- Closes one end of a dredging head, carries the auger's bearing and motor, and is the back wall of its chain case.
- Datum: the auger's axis; x back, z up.
- Hood end: front edge at (-93, 201), top falling 26 degrees to the rear, back of radius 182 about (12, 42). M10 threads at (-39, 147), (51, 103), (141, 59), (168, 23), (153, -27), (98, -90), (7, -115).
- Bearing housing, inside: four M10 threads on a 92 mm circle, the first at -9 degrees.
- Motor axis: 220.5 mm away, 55 degrees above the x axis. Both shafts pass through. The motor is bolted to a 15 mm pad, which is welded to the plate's inner face and holds the threads for its screws.
- Chain case, outside: eight M8 fixings round both axes, with a gasket. The chain's pins run 11 mm off the plate.
- A chain shoe needs two M10 threads.
- Chain pull: 6.5 kN, 29 mm off the plate's outer face.
- It skims the floor, in grit.
- 60 a year.

One plate doing all three jobs carries the chain's pull from shaft to shaft, with no second plate to align. Its outline joins the hood's end to the chain case's. It is laser-cut from 10 mm S355; screw holes are then drilled, countersunk and tapped in a jig.

The chain's pull, 29 + 5 = 34 mm from the plate's middle, bends it with 6.5 × 34 = 220 N m. Across the motor's hole, about 112 mm of width remains, which gives 220,000 / (112 × 10² / 6) = 118 MPa.

All eleven screws into hood and housing are countersunk from outside. Some lie under the case's gasket, which needs a flat face; beneath the chain, raised heads would come within a few millimetres of its pins.

Both shafts have 58 mm holes. The eight M8 threads hold the case's bolts as studs, put in from inside, so the case comes off by its nuts while they stay. Two M10 threads take the chain shoe.

CAD program (FreeCAD, mm):

```python
"""Drive plate. The far end plate; it is also the back of the chain case, and carries the auger motor.

Drawn from the head's pivot, with the auger's axis at (-452, -150): x runs back and y up. The outer face lies on z = 0, and the inner face on z = 10.
"""

import math
import FreeCAD as App
import Part
from FreeCAD import Vector

SIDES = (-1, 1)
CLEAR = {3: 3.2, 5: 5.5, 6: 6.6, 8: 9, 10: 11, 12: 13.5}
SINK_D = 22.6  # for ISO 10642 M10
END_PLATE_T = 10
HOOD_T = 5
HOOD_FRONT, HOOD_SLOPE, HOOD_KNEE_R = Vector(-545, 51, 0), 26, 9
HOOD_CENTRE, HOOD_R, HOOD_WRAP = Vector(-440, -108, 0), 182, 100
HOOD_BOLT_INSET, HOOD_TOP_BOLTS, HOOD_BACK_BOLTS = 25, (72, 172, 272), (7, 26, 57, 92)
END_PLATE_NOSE = [Vector(-559, -215, 0), Vector(-580, -115, 0)]
AUGER = Vector(-452, -150, 0)
HOUSING_LAND_D = 58
HOUSING_BOLT_R = 46
HOUSING_BOLT_PHASE = -9
CHAIN_CENTRES = 220.5
CHAIN_ANGLE = 55
SHOE_AT = (118, 52.5)
SHOE_BOLTS = [(s * 11, -68) for s in SIDES]
CASE_CORNERS, CASE_CORNER_R = [(-96, 48), (15, 132), (304, 66)], 20
CASE_BOLTS = [(u, s * w) for s in SIDES for u, w in [(-66, 58), (18, 114), (200, 80), (288, 52)]]


def polar(radius, angle, centre=Vector(0, 0, 0)):
    return centre + Vector(radius * math.cos(math.radians(angle)), radius * math.sin(math.radians(angle)), 0)


def bolt_circle(radius, count, start=0, centre=Vector(0, 0, 0)):
    return [polar(radius, start + 360 * k / count, centre) for k in range(count)]


def both_halves(corners):
    """An outline that is symmetric about x, from the corners of its upper half."""
    return [(x, -y) for x, y in corners] + [(x, y) for x, y in reversed(corners)]


def holes(points, d):
    return [Part.makeCylinder(d / 2, END_PLATE_T, p) for p in points]


def on_hood(along, inset=0):
    """A point under the hood's top, along it from the front edge."""
    return polar(inset, -90 - HOOD_SLOPE, polar(along, -HOOD_SLOPE, HOOD_FRONT))


def in_case(u, w):
    """A point of the chain case, from the head's pivot."""
    return polar(w, CHAIN_ANGLE + 90, polar(u, CHAIN_ANGLE, AUGER))


HOOD_BACK = HOOD_CENTRE.x + HOOD_R
HOOD_TOP_LENGTH = (HOOD_BACK - HOOD_FRONT.x) / math.cos(math.radians(HOOD_SLOPE))
HOOD_BOLTS = [on_hood(s, HOOD_BOLT_INSET) for s in HOOD_TOP_BOLTS] + [polar(HOOD_R - HOOD_BOLT_INSET, -a, HOOD_CENTRE) for a in HOOD_BACK_BOLTS]
HOUSING_BOLTS = bolt_circle(HOUSING_BOLT_R, 4, HOUSING_BOLT_PHASE, AUGER)
AUGER_MOTOR = in_case(CHAIN_CENTRES, 0)
SHOE_HOLES = [(SHOE_AT[0] + u, SHOE_AT[1] + w) for u, w in SHOE_BOLTS]


def end_plate_outline():
    """The hood's section, top, knee and rolled back, closed by the nose."""
    knee_r = HOOD_KNEE_R + HOOD_T
    knee_turn = 90 - HOOD_SLOPE
    setback = knee_r * math.tan(math.radians(knee_turn / 2))
    front = on_hood(0)
    knee_start = on_hood(HOOD_TOP_LENGTH - setback)
    knee_end = on_hood(HOOD_TOP_LENGTH) - Vector(0, setback, 0)
    knee_middle = polar(knee_r, knee_turn / 2, knee_end - Vector(knee_r, 0, 0))
    back = polar(HOOD_R, 0, HOOD_CENTRE)
    lip = polar(HOOD_R, -HOOD_WRAP, HOOD_CENTRE)
    edges = [
        Part.LineSegment(front, knee_start),
        Part.Arc(knee_start, knee_middle, knee_end),
        Part.LineSegment(knee_end, back),
        Part.Arc(back, polar(HOOD_R, -HOOD_WRAP / 2, HOOD_CENTRE), lip),
        Part.Arc(lip, *END_PLATE_NOSE),
        Part.LineSegment(END_PLATE_NOSE[1], front),
    ]
    return Part.Face(Part.Wire([e.toShape() for e in edges]))


plate = end_plate_outline().extrude(Vector(0, 0, END_PLATE_T))

corners = [in_case(u, w) for u, w in both_halves(CASE_CORNERS)]
case = Part.Face(Part.makePolygon(corners + corners[:1])).extrude(Vector(0, 0, END_PLATE_T))
case = case.makeFillet(CASE_CORNER_R, [e for e in case.Edges if e.BoundBox.ZLength > END_PLATE_T / 2])
plate = plate.fuse(case).removeSplitter()

plate = plate.cut(
    holes([AUGER, AUGER_MOTOR], HOUSING_LAND_D)
    + holes([in_case(*p) for p in CASE_BOLTS], 8)  # the bolts stay in these threads, as studs
    + holes([in_case(*p) for p in SHOE_HOLES], 10)
    + holes(HOOD_BOLTS + HOUSING_BOLTS, CLEAR[10])
)

# 90 degree countersinks in the outer face
sink_depth = (SINK_D - CLEAR[10]) / 2
plate = plate.cut([Part.makeCone(SINK_D / 2, CLEAR[10] / 2, sink_depth, p) for p in HOOD_BOLTS + HOUSING_BOLTS])

result = plate
Part.show(result)
```
